Two chain sheaves hang under the head of a forklift's moving mast frame, on one fixed axle. Design the piece that holds the axle on each side of the centreline: two per truck, 600 a year.

Datum: the axle's axis, on the centreline.

- Axle: 30 mm in diameter here, horizontal, not turning.
- Head plate: steel, underside 59 mm up, reaching from 75 mm behind to 25 mm ahead of the axis.
- Sheaves: outboard, 26 mm wide, their inner faces 36 mm from the centreline. Each presses down with 11.1 kN.
- Lift cylinder: 60 mm in diameter, upright on the centreline, 55 mm behind the axis. The pieces come down beside it. Its 64 mm socket stands 5 mm out of the head.

You have the space from 20 to 36 mm off the centreline.

The head is straight above the axle, so a flat plate does the job, in tension and some bending. It is laser-cut from 10 mm S355, which leaves room to either side in the 16 mm allowed, and welded to the head and the axle.

The hole is 30.3 mm, an easy fit for the axle before welding. Level with the axis the plate is 59 mm wide, and beside the hole 28.7 x 10 mm remains: 11.1 kN gives 39 MPa. The sheaves' middles are 49 mm off the centreline and the plates' 28 mm, which adds 11.1 kN x 21 mm = 233 Nm on each side. The axle runs through both plates and is about four times as stiff in bending (2 x 39 800 / 56 against 4 x 4900 / 59), so the plate takes 19% of this, 44 Nm. Just above the axle, where the plate is whole, that is 45 MPa of bending on top of 19 MPa of tension: 64 MPa. The low stress suits a weld that is loaded at every lift.

The rear edge stops 27 mm behind the axis and draws in to 25 mm at the top. This keeps it clear of the cylinder and its socket. At the front, where nothing is in the way, the plate reaches 32 mm, then slopes back to meet the head flush with its front edge. The top has 50 mm of weld length on each face. The lower corners are rounded.

The part in CadQuery (millimetres):

```python
"""Sheave hanger. The origin is on the axle's axis, in the middle of the plate's thickness, 28 mm off the centreline; y runs forward and z up."""

import cadquery as cq

PLATE = 10
RAIL_Y = -80
RAIL_DEEP = 120
RAIL_FRONT = RAIL_Y + RAIL_DEEP / 2
INNER_Z = (232, 2190)
SHEAVE_AT = (-45, 2131)
SHEAVE_AXLE_D = 30

high = INNER_Z[1] - SHEAVE_AT[1]
hanger = (
    cq.Workplane("YZ")
    .polyline([(-25, high), (-25, high - 10), (-27, 10), (-27, -32), (32, -32), (32, 10), (RAIL_FRONT - SHEAVE_AT[0], high)])
    .close()
    .moveTo(0, 0)
    .circle(SHEAVE_AXLE_D / 2 + 0.15)
    .extrude(PLATE / 2, both=True)
)
for y, z, r in ((-27, -32, 20), (32, -32, 25), (32, 10, 20)):
    hanger = hanger.edges("|X").edges(cq.selectors.NearestToPointSelector((0, y, z))).fillet(r)

result = hanger
```
